Cables run down the side of an exoskeleton's thigh, close to a belt and a spinning motor, and must be held against the frame's edge. At the fullest place there are four of them, 7, 6.5, 4 and 2.5 mm thick. The frame offers an M3 thread in its outer face, 6 mm in from that edge; below the face the edge runs straight down for more than 23 mm. A cover's wall stands about 20 mm from the thread, on the edge's side. The cables have plugs on their ends, and must be able to come out for repair. Apart from their weight and a tug as the joint bends there is no load. Eight a year.

Side by side on the frame's face the four cables would spread towards the belt. Stacked down the edge they take 7 + 6.5 + 4 + 2.5 = 20 mm of height and only 7 mm of width, which fits between edge and cover.

So the clip is a hook. A 2 mm tab lies on the frame's face under one M3 screw, and a leg goes down outside the edge, leaving a channel 7.5 mm wide and 21 mm deep. At the bottom a lip turns back to within 2 mm of the frame, less than the thinnest cable. The leg's outside is 15.5 mm from the screw, clear of the cover.

The cables are laid along the edge first and the clip is hooked over them, so no plug has to pass through it, and one screw frees them again. It is 8 mm wide. PA12 is tough enough at 2 mm and kind to cable jackets, and the powder printer makes all eight in one go without a mould.

The part in CadQuery (millimetres):

```python
"""Cable clip."""

import cadquery as cq

CLEAR = {2: 2.4, 3: 3.4, 4: 4.5, 5: 5.5, 6: 6.6, 8: 8.4}
PLATE_HALF = 54
CLIP_HOLES = [(108, 48), (108, -48)]

SIDE = "YZ"  # sketches in y and z, raised along x
CLIP_W = 8
CLIP_T = 2
CLIP_GAP = 7.5
CLIP_DROP = 23


def make_cable_clip():
    """Hooks over the frame's edge, and keeps the cables beside it, away from belt and motor."""
    edge = PLATE_HALF - CLIP_HOLES[0][1]
    leg = edge + CLIP_GAP
    return (
        cq.Workplane(SIDE)
        .moveTo(-4, 0)
        .lineTo(leg - 1, 0)
        .tangentArcPoint((leg, -1), relative=False)
        .lineTo(leg, CLIP_T - CLIP_DROP + 1)
        .tangentArcPoint((leg - 1, CLIP_T - CLIP_DROP), relative=False)
        .lineTo(edge + 2, CLIP_T - CLIP_DROP)
        .lineTo(edge + 2, -CLIP_DROP)
        .lineTo(leg + CLIP_T - 3, -CLIP_DROP)
        .tangentArcPoint((leg + CLIP_T, 3 - CLIP_DROP), relative=False)
        .lineTo(leg + CLIP_T, CLIP_T - 3)
        .tangentArcPoint((leg + CLIP_T - 3, CLIP_T), relative=False)
        .lineTo(-4, CLIP_T)
        .close()
        .extrude(CLIP_W / 2, both=True)
        .faces(">Z").workplane(origin=(0, 0, 0))
        .hole(CLEAR[3])
    )


result = make_cable_clip()
```
